We need one moving jaw a year for a spring clamp that grips a small computer case by its sides, with openings from 55 to 85 mm. Taking the underside of the case as height zero, two steel guide rods of 3 mm pull the jaw from 4.5 mm below, 9.5 mm to each side of its middle, and a rubber pad of 25 x 15 x 2 mm, centred 11.5 mm up, bears on the case and gives 0.2 mm. The clamp's bed is 30 mm wide and 9 mm thick, and its end face, where the jaw must stop at the 55 mm opening, is 53 mm from the fixed pad's working face; the rods pull with 20 N together on the case and 40 N fully open.

The jaw is an upright on a foot that holds the rods. It is printed in PA12 powder, lying on its side so that the layers run along the upright and bending doesn't peel them apart.

The upright is 6 mm thick, 30 mm wide like the bed, and 19.5 mm high, which covers the pad. Fully open, 40 N at 11.5 + 0.3 = 11.8 mm above its root gives 472 N mm there. Over a section of 30 x 6 mm that is 472 / 180 = 2.6 MPa, low enough for nylon under steady load.

The foot stands 3.8 mm ahead of the upright's face. The pad takes 1.8 mm of that when squeezed, so the foot meets the bed with 53 + 2 = 55 mm between the pads. The foot's top lies 0.3 mm low, so it never lifts the case.

The rod seats are 8 mm deep and drilled to 2.9 mm after printing, for a tight press on the knurled rods.

The model, in OpenSCAD:

```openscad
// Sliding jaw, drawn as it grips a case 62 mm wide: x = 0 is the middle of that case, z = 0 its underside.

$fn = 96;

clamp_w = 30;
clamp_t = 9;
jaw_h = 19.5;
slide_jaw_t = 6;
clamp_end = 22;
pad_t = 2;
pad_squeeze = 0.2;
open_min = 55;
rod_pitch = 19;
rod_seat = 8;
rod_hole = 2.9;
case_w = 62;
pad_x = case_w / 2 - pad_squeeze;
jaw_x = pad_x + pad_t;
cap_x = clamp_end + case_w - open_min;
back = jaw_x + slide_jaw_t;

ledge_z = -0.3;
corner_r = 4;
edge_r = 2;
hole_chamfer = 0.4;
eps = 0.01;

// A disc across the jaw's width, with rounded rims.
module corner_disc() {
    rotate([90, 0, 0])
        rotate_extrude()
            hull() {
                translate([0, -clamp_w / 2])
                    square([corner_r - edge_r, clamp_w]);
                for (side = [-1, 1])
                    translate([corner_r - edge_r, side * (clamp_w / 2 - edge_r)])
                        circle(edge_r);
            }
}

// The rounded block, running out past the front of the jaw.
module block() {
    hull()
        for (x = [cap_x - 1, back - corner_r], z = [-clamp_t + corner_r, jaw_h - corner_r])
            translate([x, 0, z])
                corner_disc();
}

// All that lies in front of the cap face and the gripping face.
module front_cut() {
    far_x = cap_x - 2 * corner_r;
    rotate([90, 0, 0])
        linear_extrude(clamp_w + 2, center = true)
            polygon([
                [far_x, -clamp_t - 1],
                [cap_x, -clamp_t - 1],
                [cap_x, ledge_z],
                [jaw_x, ledge_z],
                [jaw_x, jaw_h + 1],
                [far_x, jaw_h + 1]
            ]);
}

// A blind hole toward +x, with a chamfered mouth.
module rod_socket() {
    r = rod_hole / 2;
    rotate([0, 90, 0])
        rotate_extrude()
            polygon([
                [0, -eps],
                [r + hole_chamfer + eps, -eps],
                [r, hole_chamfer],
                [r, rod_seat],
                [0, rod_seat]
            ]);
}

difference() {
    block();
    front_cut();
    // drilled to size for the rods' knurls
    for (side = [-1, 1])
        translate([cap_x, side * rod_pitch / 2, -clamp_t / 2])
            rod_socket();
}
```
